Where an M6 x 1 adjusting rod meets an M4 stud at right angles, a small link must join them rigidly. The datum is the point where their axes cross. The rod's tip ends 2.5 mm from it; the stud passes through. A nut on each thread locks the link, the M6 nut no more than 8 mm from the datum. Toward the stud's root there is 10.8 mm of room, of which the M4 nut takes 3.2 mm.

The rod's height is fixed elsewhere, so the link must be set along the stud to within 0.2 mm before the rod goes in. It carries 17 N along the rod, estimated blows of 40 N once a sheet, and 0.5 N m about the rod when the adjuster is forced. 2,000 are needed yearly.

A short length of 9 mm square bar already has the flat faces that both lock nuts need, and a spanner can hold it. It is sawn from 11SMnPb30 steel, faced to 14 mm, tapped and nickel plated.

The M6 thread runs the full length and the M4 thread crosses it in the middle. Because both ends are alike, either can take the rod. The link can therefore be set in half turns on the stud, 0.35 mm apart, which brings it within 0.18 mm of the rod's height.

The end face is 7 mm from the crossing, so the rod has 7 − 2.5 = 4.5 mm in the link, including the countersink. The M6 hole leaves walls of 1.5 mm at their thinnest. The stud has thread only in those two walls, so its nut must be tight to keep the joint rigid. The bar's corners are chamfered at both ends.

The part in CadQuery (millimetres):

```python
"""Link head. Tapped along for the rod and across for the stud, and locked on each by a nut; origin where the two cross.
Either end takes the rod, so half turns on the stud bring it within 0.18 of the rod's height."""

from math import radians, sqrt, tan
import cadquery as cq

EDGE = 0.3
M4 = 4
ROD_D = 6
HEAD_W, HEAD_L, HEAD_CORNER, HEAD_SINK = 9, 14, 0.5, 0.35


def turned_corners(across_flats, across_corners, z0, z1):
    """The outline that chamfers the corners of a bar at both of its ends, at 30 degrees."""
    face, beyond = across_flats - 0.2, across_corners + 0.2
    drop = (beyond - face) / 2 * tan(radians(30))
    return [(0, z0), (face, z0), (beyond, z0 + drop), (beyond, z1 - drop), (face, z1), (0, z1)]


HEAD_OUTLINE = turned_corners(HEAD_W, HEAD_W * sqrt(2), -HEAD_L / 2, HEAD_L / 2)

turned = (
    cq.Workplane("XZ")
    .polyline([(d / 2, z) for d, z in HEAD_OUTLINE])
    .close()
    .revolve(360, (0, 0), (0, 1))
)
stud_hole = cq.Workplane("XZ").circle(M4 / 2).extrude(HEAD_W, both=True)

result = (
    cq.Workplane("XY")
    .box(HEAD_W, HEAD_W, HEAD_L)
    .edges("|Z")
    .fillet(HEAD_CORNER)
    .intersect(turned)
    .faces(">Z")
    .workplane(origin=(0, 0, 0))
    .hole(ROD_D)
    .faces("|Z")
    .edges(cq.selectors.RadiusNthSelector(0))
    .chamfer(HEAD_SINK)
    .cut(stud_hole)
    .faces("|Y")
    .edges("%CIRCLE")
    .chamfer(EDGE)
)
```
